- One of two gripper fingers. A servo turns this one, and it must turn the other the opposite way at the same speed.
- Datum: the servo's shaft, upright, and the face of its horn, z = 0. Forward is the shut position; mm.
- Horn, underneath: 21 wide, four M2 screws from below on a 14.5 circle, pilot 3.95 wide and 1.4 high.
- Other finger: shaft 22.5 to the side, in the same plane. Its teeth are module 0.9 on a 25-tooth circle, 20°. When shut, one of them points at this shaft.
- Swing: 35° outward from shut.
- Grip things 15 to 40 across, about 35 ahead of the shaft and 30 to 50 below the horn's face.
- Keep clear: a frame reaching 12 ahead of the shaft and 16 outward, below the horn; and, 28 outward, a fixed plate reaching 19 ahead at grip height.
- Loads: 4.3 N of grip at stall; 10 N straight back on the tip, 40 below the horn.
- 1,000 a year, in a classroom.

The grip lies far below the horn, with a frame in between, so the finger steps round it. It is a strip of 1.5 mm aluminium 5052-H32, 21.5 mm wide, with four bends: forward, down 22.5 mm ahead of the shaft, forward to 48 mm, down, and back underneath.

- The fold gives two gripping edges, one above the other. Each has a notch of 12.5 mm radius, 4 mm deep, which cages round things.
- Shut, the straight edge stays 0.5 mm short of the middle plane.
- Eight teeth are laser-cut in the round root, with a gap facing the other finger's tooth when shut. This makes the drive without an extra gear.
- A reamed 4 mm hole centres the finger on the horn's pilot, and the M2 screws find 3.75 turns of thread in the sheet.

The knock bends the strip at the horn's rim with 10 × 41 = 410 N mm: 410 / (21.5 × 1.5² / 6) = 51 MPa, about a quarter of yield.

The part in FreeCAD (millimetres):

```python
"""Drive finger. The shaft is z and the top face z = 0, so the horn's face lies at z = -1.5. Forward is -x, and the other finger, the idler, stands at +y."""

import math
import FreeCAD as App
import Part
from FreeCAD import Vector

LEAD_IN = 0.3
T = 1.5
BEND_R = 1.5  # the least that 5052-H32 bears
M2 = 2
HORN_PCD = 14.5
HORN_PILOT_D = 4
FINGER_W, WEB_X, SHELF_Z, TIP_X, FINGER_H, LIP_X, LIP_R = 21.5, 22.5, 32.8, 48, 51, 23.7, 1.5
NOTCH_X, NOTCH_R, NOTCH_DEEP = 35.2, 12.5, 4
MODULE, GEAR_TEETH, PRESSURE_ANGLE, BACKLASH = 0.9, 25, 20, 0.25  # the teeth run with their centres from 0.29 under to 0.28 over size
ADDENDUM, FLANK_DEEP = 0.7, 0.65  # stub teeth with round roots
DRIVE_TEETH = 8
PITCH_R = MODULE * GEAR_TEETH / 2
TIP_R, FLANK_FOOT_R = PITCH_R + ADDENDUM, PITCH_R - FLANK_DEEP
TOOTH_ANGLE = 360 / GEAR_TEETH
DRIVE_FIRST = 90 + TOOTH_ANGLE / 2
FINGER_LINE = [(-FINGER_W / 2, -T / 2), (T / 2 - WEB_X, -T / 2), (T / 2 - WEB_X, -SHELF_Z - T / 2), (T / 2 - TIP_X, -SHELF_Z - T / 2),
               (T / 2 - TIP_X, T / 2 - FINGER_H), (-LIP_X, T / 2 - FINGER_H)]  # x, z
Y = Vector(0, 1, 0)
Z = Vector(0, 0, 1)


def bent_section(corners):
    """The edge of a bent strip whose middle runs through these corners."""
    points = [Vector(x, -FINGER_W / 2, z) for x, z in corners]
    ways = [(b - a).normalize() for a, b in zip(points, points[1:])]
    middle_r = BEND_R + T / 2
    first, last = Y.cross(ways[0]) * (T / 2), Y.cross(ways[-1]) * (T / 2)
    sides = []
    for side in (1, -1):
        edges = []
        at = points[0] + first * side
        for corner, before, after in zip(points[1:-1], ways, ways[1:]):  # all bends are square
            centre = corner + (after - before) * middle_r
            r = middle_r - side * Y.cross(before).dot(after) * T / 2
            start, end = centre - after * r, centre + before * r
            halfway = centre + (before - after) * (r / math.sqrt(2))
            edges.append(Part.LineSegment(at, start).toShape())
            edges.append(Part.Arc(start, halfway, end).toShape())
            at = end
        edges.append(Part.LineSegment(at, points[-1] + last * side).toShape())
        sides.append(edges)
    near_end = Part.LineSegment(points[0] - first, points[0] + first).toShape()
    far_end = Part.LineSegment(points[-1] + last, points[-1] - last).toShape()
    return Part.Face(Part.Wire([*sides[0], far_end, *reversed(sides[1]), near_end]))


def polar(r, angle):
    return Vector(r * math.cos(math.radians(angle)), r * math.sin(math.radians(angle)), 0)


def plate(curves):
    """A plate of the strip's thickness, with its top at z = 0."""
    wire = Part.Wire([c.toShape() for c in curves])
    return Part.Face(wire).extrude(Vector(0, 0, -T))


def flank_point(r, side):
    """A point of the involute flank, for the gap that lies on +x."""
    def involute(a):
        return math.tan(a) - a
    pressure = math.radians(PRESSURE_ANGLE)
    half_gap = (math.pi * MODULE + BACKLASH) / 4 / PITCH_R + involute(math.acos(PITCH_R * math.cos(pressure) / r)) - involute(pressure)
    return polar(r, side * math.degrees(half_gap))


def tooth_gap():
    radii = (TIP_R + MODULE / 4, PITCH_R, FLANK_FOOT_R)
    left, right = ([flank_point(r, side) for r in radii] for side in (1, -1))
    flank = Part.Arc(*left)
    # the root is tangent to both flanks, so its centre lies on y = 0 and on the flank's radius
    foot, centre = left[2], flank.toShape().Curve.Center
    root_x = foot.x + (centre.x - foot.x) * foot.y / (foot.y - centre.y)
    root_r = math.hypot(foot.x - root_x, foot.y)
    return plate([flank,
                  Part.Arc(foot, Vector(root_x - root_r, 0, 0), right[2]),
                  Part.Arc(right[2], right[1], right[0]),
                  Part.LineSegment(right[0], left[0])])


def gap_angles():
    """Where the gaps lie, the two beside the end teeth included."""
    return [DRIVE_FIRST + (0.5 - k) * TOOTH_ANGLE for k in range(DRIVE_TEETH + 1)]


def finger_root(length):
    """The round end with its sector, and so much of the strip."""
    angles = gap_angles()
    gap = tooth_gap()
    gaps = [gap.rotated(Vector(0, 0, 0), Z, a) for a in angles]
    start, end = polar(TIP_R, angles[0]), polar(TIP_R, angles[-1])
    sector = plate([Part.Arc(start, polar(TIP_R, (angles[0] + angles[-1]) / 2), end),
                    Part.LineSegment(end, Vector(0, 0, 0)),
                    Part.LineSegment(Vector(0, 0, 0), start)])
    sector = sector.cut([gaps[0], gaps[-1]])
    r = FINGER_W / 2
    round_end = plate([Part.Arc(Vector(0, -r, 0), Vector(r, 0, 0), Vector(0, r, 0)),
                       Part.LineSegment(Vector(0, r, 0), Vector(-length, r, 0)),
                       Part.LineSegment(Vector(-length, r, 0), Vector(-length, -r, 0)),
                       Part.LineSegment(Vector(-length, -r, 0), Vector(0, -r, 0))])
    return round_end.fuse(sector).removeSplitter().cut(gaps[1:-1])


def finger(pivot_d):
    body = bent_section(FINGER_LINE).extrude(Vector(0, FINGER_W, 0))
    lip_end = [e for e in body.Edges if abs(e.CenterOfMass.x + LIP_X) < 0.01]
    body = body.makeFillet(LIP_R, [e for e in lip_end if e.CenterOfMass.y < -1])
    body = body.fuse(finger_root(FINGER_W / 2)).removeSplitter()
    # notches in shelf and lip
    notch = Part.makeCylinder(NOTCH_R, FINGER_H - SHELF_Z, Vector(-NOTCH_X, FINGER_W / 2 + NOTCH_R - NOTCH_DEEP, -FINGER_H))
    body = body.cut(notch)
    # reamed, with a lead-in from below
    body = body.cut(Part.makeCylinder(pivot_d / 2, T, Vector(0, 0, -T)))
    return body.cut(Part.makeCone(pivot_d / 2 + LEAD_IN, pivot_d / 2, LEAD_IN, Vector(0, 0, -T)))


# M2 threads for the horn
threads = [Part.makeCylinder(M2 / 2, T, polar(HORN_PCD / 2, a) - Z * T) for a in (0, 90, 180, 270)]
drive = finger(HORN_PILOT_D).cut(threads)

result = drive.removeSplitter()
Part.show(result)
```
